The lever through which a servo's pushrod turns an aileron. Datum: the hinge axis, with y aft and z up.

- Rod end: a fork with a 2.3 mm gap and a 1.6 mm pin, 4.4 mm high round the pin. At neutral the pin must lie straight below the hinge.
- Servo: 0.55 N m at most on a 13.5 mm arm, so 41 N in the rod. At least 0.6 N m is wanted at the hinge.
- Wing underside at the hinge: z -11.7. The fork must stay clear of it.
- Aileron: lower skin's outside at z -11.4 at y 8, rising to -10.3 at y 30. A spar closes the inside ahead of y 10.7. The inside is 8.7 mm high there and 4.6 mm at y 26.7.
- Two ribs, 2 mm apart, stand ready to be bonded to it. Between them the lower skin has a slot, 2.2 mm wide, from y 10.4 to 27.3.
- Outdoors, wet grass; 300 a year.

I cut the horn from 2 mm phenolic laminate. It is stiff, bonds well and fills the gap between the ribs, while the fork keeps 0.3 mm of side play. The profile is flat, so a router makes it with a 1 mm cutter, and the eye is drilled. A laser would char the laminate, and a charred eye soon wears loose.

The eye hangs 18 mm below the hinge. That gives 0.55 x 18 / 13.5 = 0.73 N m and leaves about 4 mm between the fork and the wing's underside. The hole is 1.65 mm for the 1.6 mm pin, because slack here becomes flutter in the aileron. The rod's 41 N presses on it with 41 / (1.6 x 2) = 13 MPa.

A tab 16 mm long fills the aileron's height between the ribs, so the load goes into the ribs on both sides and not into the skin. Shoulders reach 3 mm past the tab at each end and rest under the lower skin, which sets the depth. At the tab's root, 41 N on a 6.6 mm lever bends it with about 3 MPa.

The model, in build123d:

```python
"""Aileron horn. Its tab is bonded between two ribs; its eye hangs straight below the hinge.

It is drawn flat, with the hinge axis at the origin: the brief's y (aft) is x here, its z (up) is y, and the thickness runs along z.
"""

from collections import namedtuple
from math import atan, cos, degrees, hypot, radians, tan
from build123d import *

SKIN = 0.5
EDGE, INCIDENCE = 0.8, 2
WING_TOP = ((0, 0), (1.2, 2.2), (2.5, 3.3), (5, 4.9), (10, 7.1), (20, 9.3), (30, 10.1), (40, 10), (50, 9.2), (60, 7.9), (70, 6.1))
WING_BOTTOM = ((0, 0), (1.2, 1.5), (2.5, 2), (5, 2.6), (10, 2.9), (20, 80 * tan(radians(INCIDENCE))))
HALF_SPAN = 1250
KINK_X = 330
ROOT_CHORD = 240
TIP_CHORD = 180
TIP_LENGTH = 55
AILERON_L = 480
AILERON_CHORD = 45
HINGE_T = 0.3
HINGE_GAP = 1
HINGE_LAP = 11
BEVEL = 25
HORN = 18
HORN_T = 2
HORN_TAB = 16
HORN_EYE_D = 1.65
AILERON_HORN_X = 110
SWEEP = degrees(atan((ROOT_CHORD - TIP_CHORD) / (HALF_SPAN - TIP_LENGTH - KINK_X)))
Flap = namedtuple("Flap", "length chord over under height depth horn")  # slopes of its two sides; the hinge above the seam and above the underside


def flap(length, chord, top, bottom, sweep, horn):
    over, under = (foil[-1][1] / (100 - foil[-1][0]) / cos(radians(sweep)) for foil in (top, bottom))
    height = EDGE + over * chord - (SKIN + HINGE_T / 2) * hypot(1, over)
    return Flap(length, chord, over, under, height, height + EDGE + under * chord, horn)


AILERON = flap(AILERON_L, AILERON_CHORD, WING_TOP, WING_BOTTOM, SWEEP, AILERON_HORN_X)


def flap_top(f):
    """The plane of the hinge strip, on which the top skin lies."""
    return Rot(-degrees(atan(f.over)), 0, 0)


def flap_corners(f):
    """y and z of the spar's upper corners, of the bevel's foot, and of the edge where the skins meet."""
    on_top = lambda y, z: tuple((flap_top(f) * Pos(0, y, z)).position)[1:]
    foot = (HINGE_GAP / 2 + (f.depth - SKIN) * tan(radians(BEVEL)), SKIN - f.depth + 0.2)
    return on_top(HINGE_GAP / 2, -HINGE_T / 2), on_top(HINGE_LAP, -HINGE_T / 2), foot, on_top(f.chord * hypot(1, f.over), HINGE_T / 2)


def flap_heights(f, y):
    """The room between its skins at y."""
    _, _, foot, edge = flap_corners(f)
    return foot[1] + (edge[1] - foot[1]) * (y - foot[0]) / (edge[0] - foot[0]), edge[1] + f.over * (edge[0] - y)


def flap_wedge(f, length):
    start = flap_corners(f)[1][0]
    (low, high), (end_low, end_high) = flap_heights(f, start), flap_heights(f, start + length)
    return [(start, low), (start + length, end_low), (start + length, end_high), (start + 0.2, high - 0.2 * f.over), (start + 0.2, high - 2 * HINGE_T), (start, high - 2 * HINGE_T)]


f = AILERON

tab, eye = flap_wedge(f, HORN_TAB), 3
start, end = tab[0][0] - 3, tab[1][0] + 3
shoulder = [(y, flap_heights(f, y)[0] - SKIN - 0.05) for y in (end, start)]
with BuildPart() as p:
    with BuildSketch():
        with BuildLine():
            CenterArc((0, -HORN), eye, 0, 360)
            Polyline((end, shoulder[0][1] - 1), *shoulder)
        make_hull()
        Polygon(*((y, z - 2 * SKIN) for y, z in tab[:2]), *tab[2:], align=None)
        with Locations((0, -HORN)):
            Circle(HORN_EYE_D / 2, mode=Mode.SUBTRACT)
    extrude(amount=HORN_T)

result = p.part
```
